The lower half of a grease case round a worm wheel, please. The wheel is already on its shaft when this goes on from below, and dry friction linings sit right beside it, so grease must stay in.

Datum is the wheel's centre. The wheel is 66 mm across and 16 wide. On each side a 48 mm neck turns with it, carrying a felt ring, 48 x 54.6 x 2 mm, centred 10.8 mm from the middle. Beyond the necks, 58 mm discs start 13.5 mm from the middle.

The upper half meets it at shaft height and has bosses for 2.9 mm tapping screws at 38.5 mm in front and behind. A sloping floor plate passes 36 mm from the shaft's axis. The wheel turns at about 4 rpm. There is no load beyond the grease. Forty a year.

The part only holds grease, so plastic is enough. Forty a year don't repay a mould, so it is printed in PA12.

It is a half shell with 0.8 mm of air round the wheel and a 1.5 mm wall. That makes its radius 35.3 mm, which just passes the floor plate with 0.7 mm to spare.

On each side a 57 mm boss carries the felt. The bosses are 26 mm wide overall and leave 0.5 mm to the turning discs. Each groove is 54 mm across and 2.2 mm wide, so the felt is squeezed by 0.3 mm all round. The openings clear the necks by 0.4 mm.

Two lugs, 3 mm thick with 3.2 mm holes, take the screws from below, so the case opens without disturbing wheel or shaft.

The part in FreeCAD (millimetres):

```python
"""Worm sump."""

import FreeCAD as App
import Part
from FreeCAD import Vector

TAPPING_CLEAR = 3.2
WHEEL_W = 16
WHEEL_D = 66  # over the throat's rims
CASE_WALL = 1.5  # the grease case round worm and wheel
CASE_PLAY = 0.8
CASE_BOSS = (57, 26)  # round the felt rings: across and long
CASE_LUGS_X = (-38.5, 38.5)
CASE_LUG_W = 7
CASE_LUG_T = 3
CASE_LUG_H = 9  # the boss that its screw cuts into
FELT_GROOVE = (54, 2.2)
FELT_AT = 10.8  # from the wheel's middle
CHEEK_NECK = 48  # passes the case's felt, so that the linings lie outside the grease


def cylinder(r, length, z=0):
    """A cylinder on the axle, with its middle at z."""
    return Part.makeCylinder(r, length, Vector(0, 0, z - length / 2))


def hole(d, depth, at):
    return Part.makeCylinder(d / 2, depth, at, Vector(0, -1, 0))


CASE_ROOM = (WHEEL_D + 2 * CASE_PLAY, WHEEL_W + 2 * CASE_PLAY)
CASE_LUGS = [Vector(x, 0, 0) for x in CASE_LUGS_X]

case = cylinder(CASE_ROOM[0] / 2 + CASE_WALL, CASE_ROOM[1] + 2 * CASE_WALL)
case = case.makeFillet(CASE_WALL, [e for e in case.Edges if isinstance(e.Curve, Part.Circle)])
case = case.fuse(cylinder(CASE_BOSS[0] / 2, CASE_BOSS[1])).removeSplitter()

# the half below the axle
size = 2 * CASE_ROOM[0]
case = case.common(Part.makeBox(size, size, size, Vector(-size / 2, -size, -size / 2)))

# lugs
left, right = CASE_LUGS_X
r = CASE_LUG_W / 2
slot = Part.Wire([
    Part.LineSegment(Vector(left, 0, r), Vector(right, 0, r)).toShape(),
    Part.Arc(Vector(right, 0, r), Vector(right + r, 0, 0), Vector(right, 0, -r)).toShape(),
    Part.LineSegment(Vector(right, 0, -r), Vector(left, 0, -r)).toShape(),
    Part.Arc(Vector(left, 0, -r), Vector(left - r, 0, 0), Vector(left, 0, r)).toShape(),
])
case = case.fuse(Part.Face(slot).extrude(Vector(0, -CASE_LUG_T, 0))).removeSplitter()
for lug in CASE_LUGS:
    case = case.cut(hole(TAPPING_CLEAR, CASE_LUG_H, lug))

# room for the wheel, its neck and the felt rings
case = case.cut(cylinder(CASE_ROOM[0] / 2, CASE_ROOM[1]))
case = case.cut(cylinder(CHEEK_NECK / 2 + CASE_PLAY / 2, CASE_BOSS[1]))
for z in (FELT_AT, -FELT_AT):
    case = case.cut(cylinder(FELT_GROOVE[0] / 2, FELT_GROOVE[1], z))

result = case.removeSplitter()
Part.show(result)
```
